- Job: hold a liquid sample of 10 to 350 µl for an autosampler needle; used once.
- Datum: the sealing rim at the mouth, heights measured downwards.
- Crimp cap with a 4 mm hole: needs a collar 7.2 to 7.6 mm across, its edge ending at 2.9 mm, overhanging the neck by 0.5 to 0.9 mm a side. The septum needs a flat ring at least 0.5 mm wide at 0.
- Sleeve: 7.4 mm hole that takes the lowest 18 mm, seat shaped to suit. Whole length: under 35 mm.
- Gripper: 5 mm of straight side just above the sleeve.
- Needle: 0.7 mm thick, stops 1 mm above the inside floor; at most 3 µl left below it. 10 µl must stand at least 4 mm deep.
- Full level: at least 3 mm down.
- Loads: 40 N crimping or pulling off the cap; 5 N down from the needle.
- Contact: water, alcohols, acetonitrile, chlorinated solvents; -40 to 121 °C. Samples spoil in UV and blue light.
- 1,000,000 a year.

Solvents, 121 °C and light together point to amber glass. The body must be wider inside than the mouth, so no solid core could leave it. I therefore form it from 7 × 0.8 mm tube in the flame, then anneal it.

At 30 mm long it holds 0.40 ml with the level 4 mm down. Below the barrel, a 28° cone runs into a 5° stem, where 10 µl stands 5.9 mm deep and about 0.5 µl stays under the needle. The stem's wall thins to 0.56 mm; at 0.8 mm its bore would be too narrow for the needle.

The collar is 7.4 mm across over a 5.8 mm neck, with a 15° underside for the folded cap. Radii of 0.5 mm on the rim leave a flat ring 0.6 mm wide. The 4.2 mm bore is wider than the cap's hole. Pulling the cap off at 40 N puts a mean 3.2 MPa in the neck's 12.6 mm² section.

The part in build123d (millimetres):

```python
"""Vial. Amber glass vial, tip on the origin, mouth up."""

from math import cos, radians, sin, tan
from build123d import *

LENGTH = 30
BARREL_D = 7
WALL = 0.8  # the 0.4 ml fill stands 4 mm below the rim
COLLAR_D = 7.4
COLLAR_H = 2.9
NECK_D = 5.8
BORE_D = 4.2
UNDERSIDE_ANGLE = 15  # the cap's skirt is folded onto this slope
RIM_R = 0.5  # leads the cap on and a pipette tip in; the flat between seals on the septum
COLLAR_EDGE_R = 0.3
NECK_ROOT_R = 0.2
SHOULDER_Z = 24.7
SHOULDER_ANGLE = 45
SHOULDER_R = 1.4
INNER_SHOULDER_R = 0.8
CONE_Z = 9.8
CONE_ANGLE = 28
CONE_R = 4.5
WAIST_R = 13
STEM_ANGLE = 5
TIP_R = 0.9
FLOOR = 1.2
WELL_R = 0.4  # lets a 0.7 needle down to the floor
INNER_WAIST_R = 12  # blends the cone's wall into the stem's thinner one


def taper(radius, cone_z, cone_rounding, waist_rounding, end_z, end_r):
    """Corners (r, z, rounding) from a domed end on the axis up to the barrel."""
    stem, cone = radians(STEM_ANGLE), radians(CONE_ANGLE)
    dome_r, dome_z = end_r * cos(stem), end_z + end_r * (1 - sin(stem))
    waist_z = (dome_r - radius + cone_z * tan(cone) - dome_z * tan(stem)) / (tan(cone) - tan(stem))
    waist_r = dome_r + (waist_z - dome_z) * tan(stem)
    return [(0, end_z, 0), (dome_r, dome_z, 0), (waist_r, waist_z, waist_rounding), (radius, cone_z, cone_rounding)]


def shoulder(radius, z, rounding, neck_radius, neck_rounding):
    """Corners (r, z, rounding) from the barrel in to the neck."""
    rise = (radius - neck_radius) / tan(radians(SHOULDER_ANGLE))
    return [(radius, z, rounding), (neck_radius, z + rise, neck_rounding)]


collar_z = LENGTH - COLLAR_H
neck_top_z = collar_z - (COLLAR_D - NECK_D) / 2 * tan(radians(UNDERSIDE_ANGLE))
inner_radius = BARREL_D / 2 - WALL
inner_cone_z = CONE_Z + WALL * tan(radians(CONE_ANGLE / 2))
inner_shoulder_z = SHOULDER_Z - WALL * tan(radians(SHOULDER_ANGLE / 2))
OUTSIDE = [
    *taper(BARREL_D / 2, CONE_Z, CONE_R, WAIST_R, 0, TIP_R),
    *shoulder(BARREL_D / 2, SHOULDER_Z, SHOULDER_R, NECK_D / 2, NECK_ROOT_R),
    (NECK_D / 2, neck_top_z, NECK_ROOT_R),
    (COLLAR_D / 2, collar_z, COLLAR_EDGE_R),
    (COLLAR_D / 2, LENGTH, RIM_R),
]
INSIDE = [
    *taper(inner_radius, inner_cone_z, CONE_R - WALL, INNER_WAIST_R, FLOOR, WELL_R),
    *shoulder(inner_radius, inner_shoulder_z, INNER_SHOULDER_R, BORE_D / 2, INNER_SHOULDER_R),
    (BORE_D / 2, LENGTH, RIM_R),
]

outside = [(r, z) for r, z, _ in OUTSIDE]
inside = [(r, z) for r, z, _ in INSIDE]
with BuildPart() as vial:
    with BuildSketch(Plane.XZ) as section:
        with BuildLine():
            RadiusArc(*outside[:2], -TIP_R)
            Polyline(*outside[1:], *reversed(inside[1:]))
            RadiusArc(*inside[:2], -WELL_R)
            Line(inside[0], outside[0])
        make_face()
        for r, z, rounding in OUTSIDE + INSIDE:
            if rounding:
                fillet(section.vertices().sort_by_distance((r, z))[0], rounding)
    revolve(axis=Axis.Z)

result = vial.part
```
